This yoke closes the magnetic circuit of a 160 VA, 50 Hz transformer in a laboratory high-tension supply. It lies across the open end of an E-shaped core, 108 mm wide and 50 mm deep, whose middle limb is 36 mm wide and whose outer limbs are 18 mm each. The flux in the middle limb peaks at 1.3 T and parts equally to both sides. Two M4 bolts run through the 50 mm depth, 45 mm to either side of the middle and 9 mm above the joint, and clamp the yoke between steel angles. The joint must be close, since any gap raises the magnetising current. It sits in still air inside a cabinet. With 200 transformers a year, there is no money for a stamping tool.

Alternating flux would drive eddy currents in a solid bar, so the yoke is a stack of thin electrical steel, M400-50A, 0.5 mm a sheet. The sheets are cut by laser, as a stamping tool wouldn't pay, and bonded into one block.

Each half of the yoke carries half the middle limb's flux. Half of 36 mm is 18 mm, so at that height the steel stays at the same 1.3 T; a lower yoke would run nearer saturation. Length and depth follow the E core, 108 x 50 mm.

The two 4.5 mm bolt holes lie in the corners above the outer limbs, at mid-height. There the flux turns, and the span between the limbs keeps its full 18 mm. But the flux in the yoke's upper half passes outside the bolts, and with the steel angles bare bolts would close a turn round it. A full turn round the middle limb gives 4.44 x 50 Hz x 1.3 T x 0.0018 m2 = 0.52 V, and half the flux gives 0.26 V; across a few milliohms of steel that would drive tens of amperes. So each bolt has a sleeve of 0.1 mm polyester film through yoke and angles, which the 4.5 mm holes have room for, and a fibre washer under its nut. The E core's own two bolts join the same angles and would close a like turn, so its designer is asked for the same sleeves and washers there. After bonding, the joint face is ground flat across all the sheets, to keep the gap small.

CAD program (build123d, mm):

```python
"""I core. Its joint face lies at z = 72; z = 0 is the far side of the E core."""

from build123d import *

WIDTH = 520
TONGUE = 36
STACK = 50
LIMB = TONGUE / 2
CORE_BOLTS = [(x, z) for z in (LIMB / 2, 4.5 * LIMB) for x in (-2.5 * LIMB, 2.5 * LIMB)]
CLEAR = {3: 3.4, 4: 4.5, 5: 5.5, 6: 6.6}
DOWN = (Align.CENTER, Align.CENTER, Align.MAX)


def oblong(u, v, radius=0, on=Plane.XY):
    """A rectangle from u[0] to u[1] and from v[0] to v[1]."""
    with BuildSketch(on) as outline:
        with Locations((sum(u) / 2, sum(v) / 2)):
            Rectangle(u[1] - u[0], v[1] - v[0])
        if radius:
            fillet(outline.vertices(), radius)
    return outline.sketch


def about(size, middle=0):
    return middle - size / 2, middle + size / 2


def holes(places, diameter, depth=None, on=Plane.XY):
    """Holes into the face "on" of the piece being built; right through it if they have no depth."""
    with Locations(*[on.location * Pos(*p) for p in places]):
        Cylinder(diameter / 2, depth or 4 * WIDTH, align=DOWN if depth else Align.CENTER, mode=Mode.SUBTRACT)


with BuildPart() as part:
    extrude(oblong(about(6 * LIMB), (4 * LIMB, 5 * LIMB), on=Plane.XZ), STACK / 2, both=True)
    holes(CORE_BOLTS[2:], CLEAR[4], on=Plane.XZ)  # with room for the bolts' insulating sleeves

result = part.part
```
